This is the turning member of a hand-cranked rotary table, 2,000 a year, carrying 10 kg of work and 500 N cuts up to 116 mm ahead of the body's running face (datum), with at most 2 minutes of indexing error. Behind that face it runs in oiled iron bores, 78 mm across to 35 mm deep, then 35 mm across to 47 mm, fed with oil at 8 and 41 mm, and carries a worm wheel (35 mm bore, 12 mm wide, middle at 26.25 mm, 36 mm pitch radius, three M5 on a 48 mm circle) and an end plate (three M4 on a 26.5 mm circle). Ahead of it, a 3.5 mm clamp toe reaching in to 53.4 mm radius pulls back with 1 kN at 15 mm, a pointer reads degrees at 3 mm, and the front, at 35 mm, takes Morse taper 2 centres, 10 mm T-nuts and a 25 mm spigot.

An overhung load and a tight angle limit decide this part. It is sand cast in grey iron, which runs well in oiled iron bores and spares turning a 35 mm spindle out of a 112 mm bar; the fitted faces are then turned and ground.

- A shoulder out to 108 mm runs on the body. The journals, 77.97 and 34.97 mm, have 0.03 mm of play. With 600 N at the far end the front one carries 600 × 157 / 34 = 2.8 kN, about 4 MPa, and the smaller rear one 600 × 123 / 34 = 2.2 kN, about 7 MPa, before the shoulder and the end plate take their share of the tilt.
- The wheel's seat is 35.04 mm, a press fit. With 0.03 mm of play the wheel could sit 0.015 mm off centre, which is 86 seconds of arc at 36 mm radius. The wheel still slides over the smaller rear journal.
- Three T-slots, 17 mm deep, open at the rim. Their floors lie 3 mm ahead of the flank that the clamp pulls, so that flank is unbroken all round.
- The rim carries 360 engraved marks.

The model, in build123d:

```python
"""Table: z runs forward from the body's back face, so the running face, the brief's datum, is at z = 55."""

from math import radians, tan
from build123d import *

PLAY = 0.03
WHEEL_PRESS = 0.04
EDGE = 0.5  # chamfer of turned edges
TICK_DEPTH = 0.15
BODY_T = 55
WAY_OIL_Z = 47
SPINDLE_OIL_Z = 14
OIL_GROOVE_W = 2.5
OIL_GROOVE_DEPTH = 0.5
ROOM_D = 78
SPINDLE_D = 35
RETAINER_SEAT = 8
RETAINER_CIRCLE = 26.5
TAKE_UP, RETAINER_TAP = 0.5, 12  # three screws pull the plate and three push it, which sets the table's end play
WHEEL_W = 12
WHEEL_CIRCLE = 48
SLEEVE_Z = 30
OFFSET = 1.25
WORM_Z = SLEEVE_Z - OFFSET
WHEEL_BACK = WORM_Z - WHEEL_W / 2
OIL_WAYS = ((WAY_OIL_Z, ROOM_D), (WORM_Z, ROOM_D), (SPINDLE_OIL_Z, SPINDLE_D))  # height, and the bore that it feeds: way and journal, teeth, spindle
TABLE_D = 112
TABLE_FACE = 90
RIM_BACK, GROOVE_Z, GROOVE_W, GROOVE_D = 57, 70, 4, 106
HUB_D, JOURNAL_L = 62, 14
WHEEL_SEAT_D = SPINDLE_D + WHEEL_PRESS  # centres the worm wheel without play
SPINDLE_END = RETAINER_SEAT + TAKE_UP
RECESS_D, RECESS_DEPTH = 25, 5
TAPER_D, TAPER_L, TAPER_RATE, TAPER_RELIEF_D = 17.78, 65, 0.05, 16  # Morse taper 2
SLOT_W, SLOT_LIP, SLOT_HEAD_W, SLOT_DEPTH, SLOT_END_R = 10, 10, 16, 17, 26  # T-slot 10, DIN 650
TABLE_TICKS = (3, 4.5, 6)  # lengths at 1, 5 and 10 degrees
COARSE = {3: 0.5, 4: 0.7, 5: 0.8, 6: 1, 8: 1.25, 10: 1.5}
TAP_DEPTH = {3: 9, 4: 8, 5: 11, 6: 14}  # of blind threads
FLIP = Rot(180, 0, 0)


def section(*corners):
    """The half section of a turned piece, from corners (diameter, z) or (diameter, z, chamfer)."""
    with BuildSketch(Plane.XZ) as sketch:
        Polygon(*[(d / 2, z) for d, z, *_ in corners], align=None)
        for d, z, size in [corner for corner in corners if len(corner) == 3]:
            chamfer(sketch.vertices().sort_by_distance((d / 2, z, 0))[0], size)
    return sketch.sketch


def groove(inner, outer, start, stop):
    """The half section of a groove between two diameters and two heights."""
    return section((inner, start), (outer, start), (outer, stop), (inner, stop))


def drilled(d, depth):
    """A drilled hole down from z = 0, with the drill's point."""
    with BuildPart() as hole:
        revolve(section((0, 0), (d, 0), (d, -depth), (0, -depth - d / 2 / tan(radians(70)))), Axis.Z)
    return hole.part


def tapped(d, depth=None):
    """A blind thread, drilled three pitches deeper."""
    depth = depth or TAP_DEPTH[d]
    return drilled(d - COARSE[d], depth + 3 * COARSE[d]) + Solid.make_cylinder(d / 2, depth, Plane.XY.offset(-depth))


def scale_ticks(count, lengths, every):
    """Angle and length of each tick of a full circle; every fifth and every so many are longer."""
    return [(360 * n / count, lengths[(n % 5 == 0) + (n % every == 0)]) for n in range(count)]


TABLE_SCALE = scale_ticks(360, TABLE_TICKS, 10)


def ticks(d, z, marks):
    """The vee grooves of a scale on diameter d, which start at the edge z."""
    half = 2 * TICK_DEPTH * tan(radians(35))
    vee = Face(Wire.make_polygon([(d / 2 - TICK_DEPTH, 0, z), (d / 2 + TICK_DEPTH, -half, z), (d / 2 + TICK_DEPTH, half, z)]))
    return [Solid.extrude(vee, (0, 0, length)).rotate(Axis.Z, angle) for angle, length in marks]


def table_blank():
    """The table as turned."""
    end, mouth, hub, journal = SPINDLE_END, TABLE_FACE - RECESS_DEPTH, WHEEL_BACK + WHEEL_W, BODY_T - JOURNAL_L
    with BuildPart() as table:
        revolve(section((TAPER_RELIEF_D, end, EDGE), (SPINDLE_D - PLAY, end, EDGE), (SPINDLE_D - PLAY, WHEEL_BACK),
                        (WHEEL_SEAT_D, WHEEL_BACK), (WHEEL_SEAT_D, hub), (HUB_D, hub, EDGE), (HUB_D, journal),
                        (ROOM_D - PLAY, journal, 1), (ROOM_D - PLAY, BODY_T), (TABLE_D - 4, BODY_T), (TABLE_D - 4, RIM_BACK), (TABLE_D, RIM_BACK),
                        (TABLE_D, GROOVE_Z), (GROOVE_D, GROOVE_Z), (GROOVE_D, GROOVE_Z + GROOVE_W), (TABLE_D, GROOVE_Z + GROOVE_W),
                        (TABLE_D, TABLE_FACE, EDGE), (RECESS_D, TABLE_FACE, EDGE), (RECESS_D, mouth), (TAPER_D, mouth),
                        (TAPER_D - TAPER_RATE * TAPER_L, mouth - TAPER_L), (TAPER_RELIEF_D, mouth - TAPER_L)), Axis.Z)
        for z, d in OIL_WAYS[::2]:
            revolve(groove(d - 2 * OIL_GROOVE_DEPTH, d, z - OIL_GROOVE_W / 2, z + OIL_GROOVE_W / 2), Axis.Z, mode=Mode.SUBTRACT)
    return table.part


with BuildPart() as table:
    add(table_blank())
    for width, top in ((SLOT_W, TABLE_FACE), (SLOT_HEAD_W, TABLE_FACE - SLOT_LIP)):
        with BuildSketch(Plane.XY.offset(TABLE_FACE - SLOT_DEPTH)):
            with PolarLocations(SLOT_END_R + TABLE_D / 4, 3):
                SlotCenterToCenter(TABLE_D / 2, width)
        extrude(amount=top - TABLE_FACE + SLOT_DEPTH, mode=Mode.SUBTRACT)
    with Locations(Pos(0, 0, WHEEL_BACK + WHEEL_W) * FLIP), PolarLocations(WHEEL_CIRCLE / 2, 3):
        add(tapped(5), mode=Mode.SUBTRACT)
    with Locations(Pos(0, 0, SPINDLE_END) * FLIP), PolarLocations(RETAINER_CIRCLE / 2, 3):
        add(tapped(4, RETAINER_TAP), mode=Mode.SUBTRACT)
    add(ticks(TABLE_D, RIM_BACK, TABLE_SCALE), mode=Mode.SUBTRACT)

result = table.part
```
